- Locates a top jaw sideways on a vise's sliding jaw, and keeps chips out of the slot below.
- Datum: vise axis, table face z 0, jaw open. The jaw closes 3 mm toward the axis, and its mirror image does the same from the other side.
- Sliding jaw: groove 32 mm wide, floor z 77, top face z 82, from x 16.5 to 84. An M6 thread in the floor at x 59. A 28 mm wide slot opens through the floor inboard of it.
- Top jaw: 32 mm groove; needs a tongue 2 mm above z 82.
- A wedge rises to z 76.6 below. A fixed strip covers x 0 to 12, underside z 78.5; the gap between strip and jaw must stay covered.
- Sideways cutting load 5 kN. Chips and coolant.
- 1,200 a year.

Top jaws are changed often and slide on this tongue, so it is 16MnCr5, milled from flat bar, case-hardened and ground to 31.98 mm wide. A separate plate lets the driving slot beneath it be machined and ground from above.

It is 7 mm thick, which puts its top at z 84. With a 0.5 mm chamfer, 1.5 mm of upright flank is left over about 64 mm of length: 5,000 / (1.5 x 64) = 52 MPa under the sideways load.

At the inner end a tail only 1.2 mm thick runs on to x 10.5. It passes 0.3 mm under the fixed strip and closes the gap over the wedge. The full-height end above it has a 3 mm bevel.

One low-head M6 screw sits in a 4.6 mm deep counterbore, below the top face, so the top jaw passes over it.

The part in CadQuery (millimetres):

```python
"""Jaw plate. About its screw, on its underside."""

import cadquery as cq

ENTRY = 0.5  # chamfer on the lower long edges, which leads the plate into its groove
JAW_IN = 16.5
JAW_OUT = 84
STEP_Z = 78.2
JAW_CHAMFER = 0.5
PLATE_W, PLATE_T, PLATE_Z, PLATE_BEVEL, PLATE_PLAY = 32, 7, 77, 3, 0.02
PLATE_TAIL_X = 10.5  # its tail covers the wedge, under the strip
PLATE_SCREW_X, PLATE_SINK_D, PLATE_SINK = 59, 11, 4.6
MOUTH_CHAMFER = 0.5
CLEAR = {5: 5.5, 6: 6.6, 10: 11}


tail, inner, outer = (x - PLATE_SCREW_X for x in (PLATE_TAIL_X, JAW_IN, JAW_OUT))

step = (
    cq.Workplane("XZ")
    .polyline([
        (tail, STEP_Z - PLATE_Z),
        (inner, STEP_Z - PLATE_Z),
        (inner, PLATE_T - PLATE_BEVEL),
        (inner + PLATE_BEVEL, PLATE_T),
        (tail, PLATE_T),
    ])
    .close()
    .extrude(PLATE_W / 2, both=True)
)

plate = (
    cq.Workplane("XY", origin=(tail, 0, 0))
    .box(outer - tail, PLATE_W - PLATE_PLAY, PLATE_T, centered=(False, True, False))
    .faces(">Z").edges("|X").chamfer(JAW_CHAMFER)
    .faces("<Z").edges("|X").chamfer(ENTRY)
    .cut(step)
    .faces(">Z").workplane(origin=(0, 0, 0))
    .cboreHole(CLEAR[6], PLATE_SINK_D, PLATE_SINK)
    .faces(">Z").edges("%CIRCLE").chamfer(MOUTH_CHAMFER)
)

result = plate
```
